Wanted: the outer body of an SFF-TA-1016 plug, 50,000 a year, 0 to 70 °C. Datum: stop face, card's middle; mm, plus forward or up.

Receptacle: shroud 25.2 wide inside, roof +3.97, reaching back to -3.7; housing up to +2.1 ahead of the face.

Inside: card 22.4 x 1.57, to +4.13, edge notches at -3.75; polypropylene core 22.6 x 3.9, -11.95 to -6.45, side lugs 23.8 across. Two rows of 12 jacketed pairs leave rearward, 1.65 pitch, 0.65 thick, at ±0.895.

A 0.22 steel latch drops in 0.8 behind home, then slides forward. Plate 7.6 wide, top +3.82; toe wings 9.2 wide, underside +2.9, +3.0 to +3.7; ears 7.6 wide, -4.8 to -4.1, moving 0.75 down; pad 5.4 wide, back to -11.8; spring foot on a floor at +1.95, 5.4 wide, narrowing to 4.0 from -5.3 to -7.6, to be locked. Two skirts, 10.1 across, push forward at -0.7, 25 N on 0.45 mm² each.

Ahead of the stop face, whatever carries the latch must fit between housing and shroud. The tongue therefore runs from 2.15 to 3.82, and two flanges, 25.0 across, square the plug with 0.1 of play a side. The latch slot cuts the tongue in two there, so webs join each half to its flange.

PA6-GF30, V0, moulded over card and core, carries the skirts' 25 / 0.45 = 56 MPa. Outside the latch's well, the walls above and below the core are at least 0.8. A rear wall, also 0.8, closes on the pairs and adds grip; the jackets must be checked after the shot.

The well goes down to the core's top face at 1.95. Two steps, 0.6 high, stand either side of the spring's waist and stop its wider foot from sliding back. Ledges over the ears hold the latch down.

The wing grooves open forward for a mould slide. Their lips are the thin spot, about 0.26 at the chamfered front edge. The cheeks beside the pad fall 5 degrees rearward.

The model, in CadQuery:

```python
"""MCIO body."""

import cadquery as cq
from math import asin, cos, radians, sin, tan

CARD_WIDTH = 22.4
CARD_NECK, SHOULDER, NOTCH, NOTCH_AT = 21, 4.1, 0.6, 6
PAIRS, PAIR_PITCH, PAIR_WIDTH, PAIR_THICK = 12, 1.65, 1.7, 0.65
WIRE = 0.2
GRIP = 3
PREMOULD_WIDTH, PREMOULD_REACH, PREMOULD_ROUND, LUG_SPAN, LUG = 22.6, 3.3, 0.6, 23.8, 1.8
DRAFT, SLIDE_DRAFT, ROOF_DRAFT, CORNER, EDGE = 1, 0.6, 2, 0.45, 0.3
PIN, PIN_X, PIN_IN = 1.1, 10.2, 3.2
FLANGE_SPAN, FLANGE, FLANGE_TIP, FLANGE_TOP, FLANGE_LEAD, SIDE_LEAD = 25, 0.85, 6.4, 3.3, 0.6, 0.45  # for the 25.2 shroud of SFF-TA-1016
TONGUE_WIDTH, TONGUE_ROOT, PLINTH_WIDTH, PLINTH_HEIGHT = 21.6, -3.75, 16.5, 0.8
TONGUE_UNDER = 2.15  # clears the housing of the SFF-TA-1016 receptacle
WELL, GUARD = 5.8, 2.05
PLAY = 0.1
KEY_LEAD = 0.4
STEP = 0.3
STRIP, BEND = 0.22, 0.9
RADIUS, OUTSIDE = BEND + STRIP / 2, BEND + STRIP
ARM = 9.6
HOME = 0.8
PUNCH_ROUND = 0.15
TAB_BASE = 1.5
SKIRT_BACK = 0.9
WING = 0.8
LEAF = 6.3
WAIST = 4
SKID = 0.4


class MCIO:
    """The sizes of one end. Its origin is the middle of the card at the stop face; +y is the way in, +z the latch side."""

    card, edge = 1.57, 4.13  # card of SFF-TA-1016
    rear, key = -12.75, 3.82  # body and latch of SFF-TA-1016, the shroud's roof taken at 3.97
    width, under, top, front = 25.9, 2.75, 2.75, 4.13
    pad_top, guard, guard_fall, well_end = 5.9, 4.7, 5, -11.95
    wall, premould, deck, bed = 0.8, 3.9, 1.95, 1.65
    sole, wing, stop, plate_width, tab_y = 2.9, 3.7, 2.85, 7.6, -2.2
    # The premould ends inside the body's rear wall
    butt = rear + wall
    card_end, row = rear + GRIP, (card + WIRE) / 2 + 0.01
    # The latch: its widths, then its stations from the front back
    half = plate_width / 2
    skirt_root, wing_tip = half + PUNCH_ROUND, half + WING
    floor = sole - PLAY
    wing_back, post, shoulder = wing - HOME + PLAY, tab_y + TAB_BASE, tab_y - SKIRT_BACK
    pocket = shoulder - HOME - PLAY
    ear_back = pocket - HOME
    tail = tab_y - ARM
    roll = tail + OUTSIDE


LEAF_ANGLE = asin((MCIO.pad_top - MCIO.deck - 2 * OUTSIDE) / LEAF)


def block(width, back, front, low, high, x=0):
    """A box between two y and two z."""
    return cq.Workplane(origin=(x, (back + front) / 2, (low + high) / 2)).box(width, front - back, high - low)


def drafted(width, back, front, down, up, rounded=False, lead=0):
    """A block with draft both ways from the parting plane; lead chamfers its front corners."""
    plan = cq.Sketch().rect(width, front - back)
    if lead:
        plan = plan.vertices(">Y").chamfer(lead).reset()
    if rounded:
        plan = plan.vertices().fillet(CORNER).reset()
    halves = []
    for height in (down, up):
        half = cq.Workplane(origin=(0, (back + front) / 2, 0)).placeSketch(plan).extrude(height, taper=DRAFT)
        if rounded:
            half = half.faces(">Z").edges().fillet(EDGE)
        halves.append(half)
    return halves[0].mirror("XY").union(halves[1])


def tunnel(width, back, front, low, high):
    """A block whose roof rises toward the front, where the mould's slide leaves."""
    rise = (front - back) * tan(radians(ROOF_DRAFT))
    return (
        cq.Workplane("YZ")
        .polyline([(back, low), (front, low), (front, high + rise), (back, high)])
        .close()
        .extrude(width / 2, both=True)
    )


def seated_card(p):
    low, high = -p.card / 2, p.card / 2
    card = (
        block(CARD_WIDTH, p.card_end + SHOULDER, p.edge, low, high)
        .union(block(CARD_NECK, p.card_end, p.edge, low, high))
        .edges("|Z")
        .filter(lambda e: abs(e.Center().x) < CARD_NECK / 2 + 0.1)
        .fillet(0.5)
    )
    notches = (
        cq.Workplane(origin=(0, p.card_end + NOTCH_AT, low))
        .rarray(CARD_WIDTH, 1, 2, 1)
        .circle(NOTCH)
        .extrude(p.card)
    )
    return card.cut(notches)  # keys the card into the body


def pair_x(k):
    return (k - (PAIRS - 1) / 2) * PAIR_PITCH


def pair_ends(p):
    """The pairs inside a plug, upper row first."""
    length = p.card_end - p.rear
    pair = (
        cq.Workplane("XZ", origin=(0, p.card_end, 0))
        .slot2D(PAIR_WIDTH, PAIR_THICK)
        .extrude(length)
        .intersect(cq.Workplane("XZ", origin=(0, p.card_end, 0)).rect(PAIR_PITCH, PAIR_WIDTH).extrude(length))
    )
    return [pair.translate((pair_x(k), 0, side * p.row)) for side in (1, -1) for k in range(PAIRS)]


def premould_form(p):
    form = (
        drafted(PREMOULD_WIDTH, p.butt, p.card_end + PREMOULD_REACH, p.premould / 2, p.premould / 2)
        .edges("|Y")
        .edges("<Z or >Z")
        .fillet(PREMOULD_ROUND)
    )
    return form.union(drafted(LUG_SPAN, p.card_end - LUG / 2, p.card_end + LUG / 2, LUG / 2, LUG / 2))  # lugs key it into the body


def guards(p):
    """The block from which the well leaves a cheek on each side of the thumb pad."""
    back, fall = p.tail + 0.4, radians(p.guard_fall)
    cheeks = (
        cq.Workplane(origin=(0, (back + p.pocket) / 2, p.top - EDGE))
        .rect(WELL + 2 * GUARD, p.pocket - back)
        .extrude(p.pad_top - p.top, taper=2 * DRAFT)
    )
    slope = cq.Plane(origin=(0, p.pocket, p.guard), xDir=(1, 0, 0), normal=(0, -sin(fall), cos(fall)))
    return cheeks.cut(cq.Workplane(slope).rect(30, 30).extrude(5)).faces(">Z").edges().fillet(CORNER)


def latch_room(p):
    plate, wings, high = 2 * (p.half + PLAY), 2 * (p.wing_tip + PLAY), p.pad_top
    return (
        block(WELL, p.well_end, p.pocket, p.deck, high)
        .union(block(plate, p.pocket, p.front + 1, p.bed, high))
        .union(block(2 * (p.skirt_root + OUTSIDE + 2 * PLAY), p.pocket, p.post, p.bed, high))  # its front wall takes the pull of the skirts
        .union(tunnel(wings, p.wing_back, p.front + 1, p.floor, p.sole + STRIP))  # grooves for the wings
        .union(tunnel(plate, p.ear_back, p.pocket, p.stop, p.key))  # stops the ears above and below
        .union(block(wings, p.wing_back - HOME - PLAY, p.wing_back, p.floor, high))  # lets the wings in
        .union(block(plate, p.ear_back - HOME - PLAY, p.ear_back, p.stop, high))  # lets the ears in
    )


def finish_body(body, p):
    """Gives the body its guards, the latch's room, the holes of the pins that hold the premould, and the inserts' room."""
    pins = (
        cq.Workplane(origin=(0, p.rear + PIN_IN, -p.premould / 2))
        .rarray(2 * PIN_X, 1, 2, 1)
        .circle(PIN / 2)
        .extrude(-p.under)
    )
    return body.union(guards(p)).cut(latch_room(p)).cut(pins).cut(seated_card(p)).cut(premould_form(p))


p = MCIO

body = (
    drafted(p.width, p.rear, TONGUE_ROOT, p.under, p.top, rounded=True)
    .union(drafted(FLANGE_SPAN, TONGUE_ROOT - 1, 0, p.under, p.top))
    .union(drafted(FLANGE_SPAN, TONGUE_ROOT, FLANGE_TIP, p.under, FLANGE_TOP, lead=SIDE_LEAD))
)
mouth, slope = FLANGE_SPAN / 2 - FLANGE, tan(radians(SLIDE_DRAFT))
body = body.cut(  # leaves the stop face and the anti-skew flanges
    cq.Workplane()
    .polyline([(-mouth, 0), (mouth, 0), (mouth + FLANGE_TIP * slope, FLANGE_TIP), (-mouth - FLANGE_TIP * slope, FLANGE_TIP)])
    .close()
    .extrude(p.key, both=True)
)
body = body.cut(  # lead-ins at the top and bottom of their tips
    cq.Workplane("YZ")
    .pushPoints([(FLANGE_TIP, FLANGE_TOP), (FLANGE_TIP, -p.under)])
    .polygon(4, 2 * FLANGE_LEAD)
    .extrude(FLANGE_SPAN, both=True)
)
lip = TONGUE_UNDER + p.front * tan(radians(ROOF_DRAFT))
for width, top in ((TONGUE_WIDTH, p.key), (FLANGE_SPAN - FLANGE, FLANGE_TOP)):  # the tongue, and webs that brace the flanges
    body = body.union(
        cq.Workplane("YZ")
        .polyline([
            (TONGUE_ROOT, TONGUE_UNDER), (0, TONGUE_UNDER), (p.front, lip),
            (p.front, top - KEY_LEAD), (p.front - KEY_LEAD, top), (TONGUE_ROOT, top),
        ])
        .close()
        .extrude(width / 2, both=True)
    )
plinth_back = p.rear + CORNER
body = body.union(  # plinth under the guards
    cq.Workplane(origin=(0, (plinth_back + p.pocket) / 2, p.top))
    .rect(PLINTH_WIDTH, p.pocket - plinth_back)
    .extrude(PLINTH_HEIGHT, taper=45)
)
body = finish_body(body, p)
body = body.cut(block(WELL, p.rear, p.well_end, p.top, p.guard))  # opens the plinth behind the roll
for pair in pair_ends(p):  # the rear wall closes on the pairs
    body = body.cut(pair)
catch = p.roll + (LEAF - SKID) * cos(LEAF_ANGLE) - RADIUS * sin(LEAF_ANGLE) - PLAY
for side in (1, -1):  # the steps that lock the skid
    body = body.union(block(WELL - WAIST - 2 * PLAY, catch - HOME, catch, p.deck, p.deck + 2 * STEP, side * WELL / 2))

result = body
```
